- Carries the three poles of an indoor 12 kV circuit breaker and covers its drive space. Datum: middle pole's axis at the deck's upper face; x along the row, y backward.
- Poles at x = −210, 0 and 210 mm. Each has four feet 22 mm across, with M10 bolts at ±64 mm in x and y. They screw into square weld nuts, 17 mm wide and 8 mm high, on the deck's underside.
- Below each pole, a bridge 120 mm long (x) and 48 mm wide lies against the underside and holds an actuator. Its 14 mm rod rises on the pole's axis; four screws on a 36 mm circle are tightened from above.
- Walls below: outer faces at y = ±77 mm; the front wall ends at z = −8 mm.
- M8 lifting eyes at x = ±115, y = −14 mm, in square weld nuts 14 mm wide and 6.5 mm high on the underside; breaker 45 kg. It hangs from three eyes: the third is on the top rail behind the poles, at x = 0, y = 180, z = 338 mm. On the deck's two alone it would tip over.
- Per pole: feet pull up and bridge down with 1,640 N; 700 N sideways, 432 mm up.
- Room: 650 mm in x, back to y = 79.5 mm.
- 1,200 a year, indoors, dusty.

Feet and bridge pull each pole's patch of deck in opposite directions. The side pull adds 700 × 432 / (2 × 128) = 1,180 N at each foot on one side, and the contact force 1,640 / 4 = 410 N, so a foot can lift with about 1,590 N. The sheet bends between foot and bridge, and I make it 4 mm mild steel, laser-cut, bent once and zinc plated.

The outer feet end at 210 + 64 + 11 = 285 mm, which sets the width of 570 mm. The front edge turns down into a 25 mm lip. It stiffens the edge and laps the front wall by 17 mm.

An 88 mm hole on each pole's axis passes the rod and opens the way to the bridge's screws. The bridge still laps the sheet by 16 mm at each end.

The front foot holes, 11 mm wide, end only 3.5 mm from the bend. They are drilled after bending, so that they stay round.

The part in FreeCAD (millimetres):

```python
"""Deck."""

import math

import FreeCAD as App
import Part
from FreeCAD import Vector

PITCH = 210
POLES = (-PITCH, 0, PITCH)
CLEAR = {3: 3.4, 4: 4.5, 5: 5.5, 6: 6.6, 8: 9, 10: 11, 12: 13}  # clearance holes
DECK_T = 4
EDGE_BREAK = 0.2  # brushed off the cut edges of the frame's outer sheets
DECK_X = 285
DECK_LIP = 25
DECK_HOLE = 88
DECK_BACK = 79
WALL_Y = 77
DECK_EYES = [(s * 115, -14) for s in (-1, 1)]
EYE_BOLT = 8
FOOT_XY = 64
FEET = [(a * FOOT_XY, b * FOOT_XY) for b in (-1, 1) for a in (-1, 1)]


def holes(places, d):
    return [Part.makeCylinder(d / 2, DECK_T, Vector(x, y, -DECK_T)) for x, y in places]


def folded(back, front, lip, t, x):
    """The section of sheet with a square bend, of inner radius t, in the plane at x."""
    r = 2 * t
    y, z = front + r, -r  # centre of the bend
    c = math.sqrt(0.5)
    outer = Part.Arc(Vector(x, y, 0), Vector(x, y - r * c, z + r * c), Vector(x, front, z))
    inner = Part.Arc(Vector(x, front + t, z), Vector(x, y - t * c, z + t * c), Vector(x, y, -t))
    return Part.Face(Part.Wire([
        Part.makeLine(Vector(x, back, 0), Vector(x, y, 0)),
        outer.toShape(),
        Part.makeLine(Vector(x, front, z), Vector(x, front, -lip)),
        Part.makeLine(Vector(x, front, -lip), Vector(x, front + t, -lip)),
        Part.makeLine(Vector(x, front + t, -lip), Vector(x, front + t, z)),
        inner.toShape(),
        Part.makeLine(Vector(x, y, -t), Vector(x, back, -t)),
        Part.makeLine(Vector(x, back, -t), Vector(x, back, 0)),
    ]))


def cut_edges(sheet, t):
    """Both edges of a sheet's outline."""
    edges = []
    for edge in sheet.Edges:
        c = edge.CenterOfMass
        on_rim = (abs(abs(c.x) - DECK_X) < 0.001
                  or abs(c.y - DECK_BACK) < 0.001
                  or abs(c.z + DECK_LIP) < 0.001)
        if on_rim and abs(edge.Length - t) > 0.001:
            edges.append(edge)
    return edges


def shifted(places, u, v):
    return [(a + u, b + v) for a, b in places]


brushed = True

front = -WALL_Y - DECK_T
deck = folded(DECK_BACK, front, DECK_LIP, DECK_T, -DECK_X).extrude(Vector(2 * DECK_X, 0, 0))
deck = deck.cut(
    holes([(x, 0) for x in POLES], DECK_HOLE)
    + holes([p for x in POLES for p in shifted(FEET, x, 0)], CLEAR[10])
    + holes(DECK_EYES, CLEAR[EYE_BOLT])
)
if brushed:
    deck = deck.makeChamfer(EDGE_BREAK, cut_edges(deck, DECK_T))

result = deck
Part.show(result)
```
